- Job: hold two battery blocks together, so that they are wired outside the vehicle and lifted in as one.
- Each block is 168 long, 260 wide and 210 high, weighs 24 kg and may be 1.5 mm over or under size. They stand one behind the other. Terminals and a fuse rise above their tops.
- The tray stands on a flat steel floor. Distances run from its centre.
- Two upright M6 rods stand at 155 mm to the left and right, each with a nut, 10 mm across flats and 5 mm high, on the floor. They serve a clamp over the blocks and must also locate the tray.
- Room: 188 mm forward and back, 296 mm up to the lid, and 175 mm to each side, between two rails that it passes on the way in. From 246 mm up, the middle is clear for 60 mm more forward and back, for hands.
- Two people lift it, one at each end.
- One per vehicle, 300 a year.

I fold it from one 3 mm S235 blank, laser-cut and powder coated. The floor and two tall ends form a U, 348 mm long inside: two blocks and three 4 mm gaps, which soft pads can fill whatever the blocks' true size. At the sides four low tabs, 80 mm wide, are enough. They stand 268 mm apart, again with 4 mm to spare each side.

Two ears reach out from the floor. Their 16 mm holes drop over the rods and their nuts, which locates the tray without any screw.

The ends rise to 292 mm, so the hand holds sit above the blocks and their terminals. Each hold is 110 × 34 mm, with 12 mm of metal above it. A bare 3 mm edge would cut into the fingers, so a rubber grip, 84 mm long, must be clipped over the lower edge of that metal before anyone lifts the tray. Half of about 53 kg is 260 N. Spread along the hold, it bends the web with 260 × 110 / 8 = 3.6 N m, or about 50 MPa. The ends narrow toward the top to save weight and leave room for cables.

The part in build123d (millimetres):

```python
"""Battery tray. Its ears drop over the tie rods and their nuts; only the clamp bar holds it down."""

from build123d import *

SIDES = (-1, 1)  # right, left; x points to the nose, and the origin lies in the middle of the tray's underside
SKIN = 3
SKIN_BEND = 4
BATTERY = (168, 260, 210)
BATTERY_GAP, TRAY_H, HOLD, HOLD_WEB = 4, 292, (110, 34), 12  # room round each block; the tray's hand holds stand above the blocks
TRAY_HALF = (BATTERY[0] + 1.5 * BATTERY_GAP, BATTERY[1] / 2 + BATTERY_GAP)
TRAY_TAB_X, TRAY_TAB = 100, (80, 35)  # the tray's four side tabs
TIE_Y = 155
ACROSS = Plane.YZ.location


def outline(corners, plane=Plane.XY):
    """A sketch through corners (u, v) or (u, v, radius)."""
    with BuildSketch() as sketch:
        Polygon(*(c[:2] for c in corners), align=None)
        for u, v, radius in (c for c in corners if len(c) == 3):
            fillet(sketch.vertices().sort_by_distance((u, v, 0))[0], radius)
    face = sketch.sketch.face()
    return plane * (face if face.normal_at().Z > 0 else -face)


def folded(line, t, radius, plane=Plane.XZ):
    """The section of a bent sheet: one face follows the line, and the metal lies to its right."""
    points = [Vector(*p) for p in line]
    ways = [(b - a).normalized() for a, b in zip(points, points[1:])]
    near, far = [], []
    for k, p in enumerate(points):
        a, b = ways[max(k - 1, 0)], ways[min(k, len(ways) - 1)]
        q = p + Vector(a.Y + b.Y, -a.X - b.X) * (t / (1 + a.dot(b)))
        turn = a.cross(b).Z
        radii = ((), ()) if abs(turn) < 1e-9 else ((radius,), (radius + t,)) if turn > 0 else ((radius + t,), (radius,))
        near.append((p.X, p.Y, *radii[0]))
        far.append((q.X, q.Y, *radii[1]))
    return outline(near + far[::-1], plane)


def holes(points, d, depth=None, on=Location()):
    """Holes square to the plane that on places."""
    with Locations(*(on * Pos(*p) for p in points)):
        Hole(d / 2, depth)


def window(centre, size, radius, on=Location(), depth=20):
    """A rectangular cut-out with round corners."""
    corners = [(centre[0] + i * size[0] / 2, centre[1] + j * size[1] / 2, radius) for i, j in ((-1, -1), (1, -1), (1, 1), (-1, 1))]
    extrude(on * outline(corners), depth, both=True, mode=Mode.SUBTRACT)


(long, wide), (tab_w, tab_h) = TRAY_HALF, TRAY_TAB
with BuildPart() as tray:
    extrude(folded([(-long, TRAY_H + 1), (-long, SKIN), (long, SKIN), (long, TRAY_H + 1)], SKIN, SKIN_BEND), wide, both=True)
    left = [(wide - 12, -1), (wide - 12, 130, 40), (HOLD[0] / 2 + 15, TRAY_H, 15)]
    extrude(outline([*left, *((-c[0], *c[1:]) for c in left[::-1])], Plane.YZ), long + 10, both=True, mode=Mode.INTERSECT)
    for s in SIDES:
        side = folded([(-wide, tab_h), (-wide, SKIN), (wide, SKIN), (wide, tab_h)], SKIN, SKIN_BEND, Plane.YZ.offset(s * TRAY_TAB_X))
        extrude(side, tab_w / 2, both=True)
    with BuildSketch():
        RectangleRounded(44, 2 * TIE_Y + 30, 10)
    extrude(amount=SKIN)
    holes([(0, s * TIE_Y) for s in SIDES], 16)
    window((0, TRAY_H - HOLD_WEB - HOLD[1] / 2), HOLD, 12, ACROSS, long + 10)

result = tray.part
```
